Please design the dock for a removable battery on a leg brace's thigh. Datum: the lower end's middle, at the thigh's surface; y up, z outward, in mm.

- Bed in the thigh shell: 36.4 wide, y -0.2 to 88.2, floor z -5.5. Two M3 countersunk screws go through at (-7, 32) and (-7, 52).
- Pack: 33 wide, y 2.5 to 73.6, underside z -3.3. A toe, 14 wide and 1.8 thick, reaches down to y 0 and hooks in first; the pack then swings home.
- Sliding latch: wings 29 wide, y 74.2 to 84.5, z 4.5 to 5.9; a 12 wide tongue reaches to y 72.1; a finger knob, 24 × 6, stands out at y 80.5. It travels 2 upward against a spring, and goes in from the back, followed by a block that fills the space under it.
- Two sprung contact pins, 3 × 5, at x -6 and 0, y 66.5, with wires behind. For pins and wires the bed's floor has a channel, x -9.5 to 10.3, from y 63 up past the bed's upper end, floor z -9.6.

Worn outdoors in rain. 150 a year.

At 150 a year, pockets that open to front, back and end would need a mould with slides, so the holder is sintered in PA12 and dyed.

It is 36 × 88 mm and drops into the bed with 0.2 mm all round. The floor is 2 mm thick, enough to sink the M3 heads under the pack. The side walls are 1.3 mm thick, which leaves 33.4 mm for the 33 mm pack. They end at z 2.5, so fingers can grip the pack above them.

The lower wall is 2.3 mm thick with a slot through it for the toe, 0.5 mm deeper than the floor, so that the pack can tilt as it swings in.

The upper end is a closed block to z 8. It is hollow from behind: the latch slides in there, and only its knob and tongue come through the front. The knob's opening is 2 mm longer than the knob, for the travel. Bosses under the floor hold the contact pins.

CAD program (OpenSCAD, mm):

```openscad
// Battery holder.

$fn = 96;
eps = 0.01;

BOND = 0.1;
CLEAR = 3.4;  // M3 screws
SINK = 6.75;
CASE_W = 36;
CASE_R = 3;
CASE_WALL = 1.5;
FLOOR_T = 2;
FIT = 0.2;
HOLDER_L = 88;
HOLDER_SUNK = 5.5;
HOLDER_RIM = 2.5;
HOLDER_WALL = 1.3;
HOLDER_FOOT = 2.3;
HOLDER_BLOCK_Y = 74;
HOLDER_BLOCK_Z = 8;
HOLDER_EDGE_R = 1;
PACK_Y = [2.5, 73.6];
PACK_HIGH = 13;
KNOB_W = 24;
KNOB_Y = 80.5;
KNOB_L = 6;
TONGUE_W = 12;
TONGUE_LAP = 1.5;
LATCH_TRAVEL = 2;
TOE = [14, 2.5, 1.8];
TOE_PLAY = 0.5;
CONTACT_X = [-6, 0];
CONTACT_Y = 66.5;
CONTACT_D = 3;
CONTACT_L = 5;
HOLDER_SCREWS = [[-7, 32], [-7, 52]];
WING_W = 29;
WING_Z = [4.5, 5.9];

half = CASE_W / 2;
floor_z = FLOOR_T - HOLDER_SUNK;
end = HOLDER_L - CASE_WALL;


module patch(x0, x1, y0, y1, radius = 0) {
    if (radius > 0)
        offset(r = radius)
            translate([x0 + radius, y0 + radius])
                square([x1 - x0 - 2 * radius, y1 - y0 - 2 * radius]);
    else
        translate([x0, y0])
            square([x1 - x0, y1 - y0]);
}

// The hole for a countersunk screw, down from z = 0.
module sunk_hole(depth) {
    r = CLEAR / 2;
    top = SINK / 2;
    rotate_extrude()
        polygon([
            [0, eps], [top, eps], [top, 0], [r, r - top],
            [r, -depth - eps], [0, -depth - eps]
        ]);
}

module knob_outline(grow = 0, travel = 0) {
    patch(-KNOB_W / 2 - grow, KNOB_W / 2 + grow,
          KNOB_Y - KNOB_L / 2, KNOB_Y + KNOB_L / 2 + travel,
          KNOB_L / 2 - 0.5);
}

// One upright corner of the block, its top edge rounded.
module corner_post(height) {
    rotate_extrude()
        hull() {
            square([CASE_R, height - HOLDER_EDGE_R]);
            square([CASE_R - HOLDER_EDGE_R, height]);
            translate([CASE_R - HOLDER_EDGE_R, height - HOLDER_EDGE_R])
                circle(HOLDER_EDGE_R);
        }
}

module block() {
    hull()
        for (x = [CASE_R - half, half - CASE_R], y = [CASE_R, HOLDER_L - CASE_R])
            translate([x, y, -HOLDER_SUNK])
                corner_post(HOLDER_SUNK + HOLDER_BLOCK_Z);
}

module tray() {
    difference() {
        block();

        translate([0, 0, HOLDER_RIM])
            linear_extrude(HOLDER_BLOCK_Z)
                patch(-CASE_W, CASE_W, -1, HOLDER_BLOCK_Y);

        translate([0, 0, floor_z])
            linear_extrude(PACK_HIGH)
                patch(HOLDER_WALL - half, half - HOLDER_WALL, HOLDER_FOOT, HOLDER_BLOCK_Y, 0.5);

        // takes the battery's toe
        translate([0, 0, floor_z - TOE_PLAY])
            linear_extrude(TOE[2] + TOE_PLAY + 2 * FIT)
                patch(-TOE[0] / 2 - FIT, TOE[0] / 2 + FIT, -1, HOLDER_FOOT + 2);

        // The latch goes in from behind, and its bed after it
        translate([0, 0, -HOLDER_SUNK - eps])
            linear_extrude(HOLDER_SUNK + WING_Z[1] + FIT + eps)
                patch(-WING_W / 2 - FIT, WING_W / 2 + FIT, HOLDER_BLOCK_Y - 0.5, end);

        linear_extrude(PACK_HIGH)
            knob_outline(FIT, LATCH_TRAVEL);

        translate([0, 0, -PACK_HIGH])
            linear_extrude(2 * PACK_HIGH)
                patch(-TONGUE_W / 2 - FIT, TONGUE_W / 2 + FIT,
                      PACK_Y[1] - TONGUE_LAP - FIT, KNOB_Y);
    }
}

module battery_holder() {
    difference() {
        union() {
            tray();
            for (x = CONTACT_X)
                translate([x, CONTACT_Y, floor_z - (CONTACT_L - 2)])
                    cylinder(r = CONTACT_D / 2 + 1.2, h = CONTACT_L - 2 - eps);
        }

        for (x = CONTACT_X)
            translate([x, CONTACT_Y, floor_z - CONTACT_L])
                cylinder(r = CONTACT_D / 2 + BOND, h = CONTACT_L + eps);

        for (p = HOLDER_SCREWS)
            translate([p[0], p[1], floor_z])
                sunk_hole(FLOOR_T);
    }
}

battery_holder();
```
